A part at the foot of a pipette's piston springs. Heights are from the floor of the cup it stands in.

- Cup: 10.7 mm across at the floor, slightly wider above.
- An O-ring groove, 6.65 mm across, opens in the floor. The part must close it so that the ring can't move.
- Piston: 4 mm, slides through by 21 mm.
- Return spring: inside 6.2 mm, wire 0.6 mm, 64 mm long when free. Its lower end sits at z 2.5 and its upper end comes down to z 20.8. It must not buckle or rub the piston.
- Outer spring: inside 8.2 mm, outside 10 mm, lower end at z 1.5.
- Together they press with 15 to 25 N.
- For cleaning, the part must lift out together with the return spring.
- Ethanol and piston grease; 50,000 a year.

A free spring 64 mm long and 6.8 mm in mean diameter buckles unless something guides it. So the part is a flange with a tall sleeve, moulded in polypropylene, which stands grease and ethanol and slides on the piston.

The flange is 10.4 mm across and 1.5 mm thick. Its flat underside shuts the groove, held down by both springs. A 7.9 mm step centres the outer spring.

On that step a short land of 6.28 mm grips the return spring's last coil by 0.08 mm, so the two lift out together. Above it the sleeve narrows, leaving the other coils free, and ends at 20 mm. At full compression it supports all but the top 0.8 mm of the spring.

The bore is 4.2 mm near the top and widens to 4.6 mm at the foot. That gives the core its draft and the piston a short guide.

The part in OpenSCAD (millimetres):

```openscad
// Seal guide. It shuts the seal's gland, and both springs stand on it. Its sleeve keeps the return spring straight and off the piston, and grips
// the lower end coil, so that return spring and guide come out as one.

$fn = 96;

DRAFT = 0.55;
LEAN = tan(DRAFT);
PISTON_D = 4;
PRESS = 0.08;
CUP_BORE = 10.9;
GUIDE_T = 1.5;
GUIDE_HUB = 2.5;
GUIDE_H = 20;
END_COIL = 0.6;
RETURN_SPRING = [0.6, 7.4];  // wire, outer diameter
BLOW_OUT_SPRING = [0.9, 10];  // wound the other hand

r = CUP_BORE / 2 - 0.25;
hub = BLOW_OUT_SPRING[1] / 2 - BLOW_OUT_SPRING[0] - 0.15;
bore = PISTON_D / 2 + 0.1;
grip = (RETURN_SPRING[1] + PRESS) / 2 - RETURN_SPRING[0];
land = GUIDE_HUB + END_COIL;

// rounded tip of the sleeve, tangent to its tapered outside and its flat end
tip_r = 0.3;
taper = atan(0.15 / (GUIDE_H - land - 0.6));
tip_x = grip - 0.35 - tip_r * (1 - sin(taper)) / cos(taper);
tip_steps = 16;
tip = [for (i = [0 : tip_steps])
    let (a = taper + (90 - taper) * i / tip_steps)
    [tip_x + tip_r * cos(a), GUIDE_H - tip_r + tip_r * sin(a)]];

module guide() {
    rotate_extrude()
        polygon(concat(
            [
                [bore + LEAN * GUIDE_H, 0],
                [r, 0],
                [r, GUIDE_T],
                [hub, GUIDE_T],
                [hub - 0.1, GUIDE_HUB],
                [grip, GUIDE_HUB],
                [grip, land],
                [grip - 0.2, land + 0.6]
            ],
            tip,
            [
                [bore + 0.1, GUIDE_H],
                [bore, GUIDE_H - 0.3]
            ]
        ));
}

guide();
```
